- Holds a radio and its rod antenna at the top of a robot's mast.
- Datum: the mast's axis, at its top end.
- Mast: 40 mm square profile with an M8 thread in its core.
- An angle bracket on the mast's +x side offers a flat leg level with the top, with a 6.6 mm hole at (40, 0) and its screw coming from below.
- Radio: 40 mm across, hangs below with its N-type socket, 16 mm thread, pointing up at (62, 38). The antenna screws on from above and clamps the joint. Together they weigh 0.3 kg.
- A second radio stands against the mast's -x side, so nothing may pass x = -20.
- Wind, rain and shocks of 4 g.
- 25 a year.

One screw in the mast's core would hold the plate down but let the antenna swing it round. The bracket's screw at 40 mm stops that, so the plate has a 9 mm hole on the axis and an M6 thread at (40, 0).

The thread sets the thickness. In 6 mm plate it is as deep as the screw's diameter, and no nut is needed at the top of a mast. The load asks for far less: 0.3 kg at 73 mm makes under 1 Nm even at 4 g.

The outline covers the mast's end and runs out to 24 mm beyond the radio's axis, with a slanted edge between. On the second radio's side it stops flush with the mast. It is laser cut from 5052-H32, including the 16.5 mm hole for the socket, and only the M6 hole is tapped afterwards.

The part in CadQuery (millimetres):

```python
"""Mast plate."""

import cadquery as cq

CLEAR = {3: 3.4, 4: 4.5, 5: 5.5, 6: 6.6, 8: 9, 10: 11, 12: 13, 20: 20.5, 32: 32.5}
PROFILE = 40
MAST_PLATE_T = 6
WHITE_AT = (62, 38)

x, y = WHITE_AT
result = (
    cq.Workplane("XY")
    .polyline([(-20, -20), (x + 24, -20), (x + 24, y + 24), (x - 24, y + 24), (-20, 20)])
    .close()
    .extrude(MAST_PLATE_T)
    .edges("|Z")
    .fillet(6)
    .faces(">Z")
    .workplane(origin=(0, 0, 0))
    .pushPoints([(0, 0)])
    .hole(CLEAR[8])
    .pushPoints([(PROFILE, 0)])
    .hole(6)
    .pushPoints([WHITE_AT])
    .hole(16.5)  # N-type socket
)
```
